The stand under a cabinet has four upright legs of 304 flat bar, each 50 mm wide from front to back and 12 mm thick. On either side, one member has to join the front leg to the rear leg at the top and keep them square while the machine is rolled.

Measure from the legs' top ends and from the middle of the gap between them, which is 506 mm wide. A flat-bottomed tray lands on the leg tops and should rest along this member too. A side panel lies flat against the legs' outer faces. Its M6 screw arrives at the middle of the gap, 35 mm below the top, and reaches 11.9 mm in from those faces.

For the load, put half of the machine's 120 kg, or 590 N, on the middle of the member. It stands in a clean room and gets splashed with water. Quantity: 400 a year.

This is a straight tie between two flat bars, so I make it from the same stock: 304 flat bar, 50 × 12 mm, sawn to 506 mm. It needs no coating against splashes. The square ends butt against the legs and are welded.

At 12 mm thick it lies flush with the legs on both faces, so the side panel finds one flat surface. Its top edge is level with the leg tops and carries the tray.

The bar stands on edge, because its 50 mm depth resists both the load and the racking of the frame. Even if the welds held no moment, bending would be 590 × 506/4 / (12 × 50²/6) = 15 MPa, or about 17 MPa across the screw hole.

That hole is the only feature: M6, right through, at mid-length and 35 mm below the top edge. The full 12 mm gives two diameters of thread, and the screw ends just short of the inner face.

The model, in build123d:

```python
"""Side rail. Its origin is the middle of the bar, 25 mm below the legs' top ends; x runs along the bar and z up."""

from build123d import *

DEPTH = 606
STAND_TOP = 785
BAR_W, BAR_T = 50, 12
RAIL_Z = STAND_TOP - BAR_W / 2
SKIN_MIDDLE_Z = 750
Y = Vector(0, 1, 0)
Z = Vector(0, 0, 1)


def aim(at, way):
    """A place whose z points along way."""
    return Plane(Vector(at), z_dir=Vector(way)).location


def block(xs, ys, zs, mode=Mode.ADD):
    """A box between limits; a single number is a width about 0."""
    spans = [sorted(s) if isinstance(s, tuple) else (-s / 2, s / 2) for s in (xs, ys, zs)]
    with Locations(tuple((a + b) / 2 for a, b in spans)):
        Box(*(b - a for a, b in spans), mode=mode)


def drill(d, depth, places=((0, 0, 0),), way=Z):
    with Locations(*[aim(p, way) for p in places]):
        Cylinder(d / 2, depth, align=(Align.CENTER, Align.CENTER, Align.MIN), mode=Mode.SUBTRACT)


with BuildPart() as rail:
    block(DEPTH - 2 * BAR_W, BAR_T, BAR_W)
    drill(6, BAR_T, [(0, -BAR_T / 2, SKIN_MIDDLE_Z - RAIL_Z)], Y)

result = rail.part
```
